One shaft joins the drum, motor and two safety brakes of a gearless rope winch. Eight are needed a year.

Positions along the axis, from the cage's outer face:
- bearings on adapter sleeves at 0 to 40, 540 to 580 and 1,058 to 1,098
- friction clamps of the drum at 54 to 104 and 476 to 526
- friction clamps of the rotor at 660 to 710 and 940 to 990
- a shaft seal at 1,100 to 1,110, whose lip runs on the shaft and keeps grease from the brakes
- brake hubs, shrunk on, at 1,112 to 1,193 and 1,194 to 1,275, each with a 20 mm keyway
- code discs against end faces at -19 and 1,281, each with a 20 mm pilot 8 mm long and two M6 screws on a 20 mm radius

All bores suit 70 mm; those of the brake hubs are S7, and need an h6 shaft for their shrink fit. The motor gives 2,400 N·m at peak. Each brake gives 2,600 N·m, and both may grip at once. The rope pulls across the drum with 14.7 kN. The discs are read across a 1 mm gap, so they must run true.

Bearings, clamps and brake hubs all grip this shaft by friction, so it needs no shoulders. A 70 mm bar ground to h6, 1,300 mm long once its ends are ground, is nearly finished as bought. Its ground surface also suits the seal's lip.

The hardest place is the first brake's keyway, where both brakes add up to 5,200 N·m. A 7.5 mm deep slot leaves about 62.5 mm, which gives 108 MPa in torsion before the notch effect. With shock loads on top I choose 42CrMo4.

The two keyways are 20 mm wide and 80 mm long, milled on opposite sides. The end faces are ground square so that the code discs don't wobble. Each end has a reamed 20 mm bore, 11 mm deep for the 8 mm pilot, and two M6 threads. The bore is made in a jig that centres on the bar's ground surface.

CAD program (CadQuery, mm):

```python
"""Winch shaft. Ground bar; the bearings grip it with adapter sleeves, and drum and rotor with locking assemblies, so it needs no shoulders."""

import cadquery as cq

CAGE_T = 50
CAGE_SPAN = 480
MOTOR_Z = 2 * CAGE_T + CAGE_SPAN
SHAFT_D, SHAFT_FROM, SHAFT_TO = 70, -19, 1281
KEY_W = 20
KEY_DEPTH = 7.5
BRAKE_KEY = 80
HOUSING_L = 498
HOUSING_SUNK = 3
HOUSING_Z = MOTOR_Z - HOUSING_SUNK
SHIELD_T = 35
BRAKE_Z = HOUSING_Z + HOUSING_L + SHIELD_T
BRAKE_HUB = (2, 83)
CODE_PILOT = (20, 8)
CODE_SCREW_R = 20
PITCH = {6: 1}


def tapped(plane, places, size, depth, way):
    """Blind tapped holes. Each has its thread's size as diameter, and is drilled three pitches past its thread."""
    thread = plane.pushPoints(places).circle(size / 2).extrude(way * depth)
    drilled = plane.pushPoints(places).circle((size - PITCH[size]) / 2).extrude(way * (depth + 3 * PITCH[size]))
    return thread.union(drilled)


BRAKE_KEYS_Z = (BRAKE_Z + sum(BRAKE_HUB) / 2, SHAFT_TO - 4 - BRAKE_KEY / 2)
KEYWAYS = dict(zip((1, -1), BRAKE_KEYS_Z))  # side of the shaft: middle
CODE_SCREWS = [(0, CODE_SCREW_R), (0, -CODE_SCREW_R)]

shaft = cq.Workplane("XY", origin=(0, 0, SHAFT_FROM)).circle(SHAFT_D / 2).extrude(SHAFT_TO - SHAFT_FROM)

for side, z in KEYWAYS.items():
    keyway = (
        cq.Workplane("YZ", origin=(side * (SHAFT_D / 2 - KEY_DEPTH), 0, z))
        .slot2D(BRAKE_KEY, KEY_W, 90)
        .extrude(side * 2 * KEY_DEPTH)
    )
    shaft = shaft.cut(keyway)

for z, way in ((SHAFT_FROM, 1), (SHAFT_TO, -1)):
    end = cq.Workplane("XY", origin=(0, 0, z))
    shaft = shaft.cut(end.circle(CODE_PILOT[0] / 2).extrude(way * (CODE_PILOT[1] + 3)))
    shaft = shaft.cut(tapped(end, CODE_SCREWS, 6, 15, way))

result = shaft
```
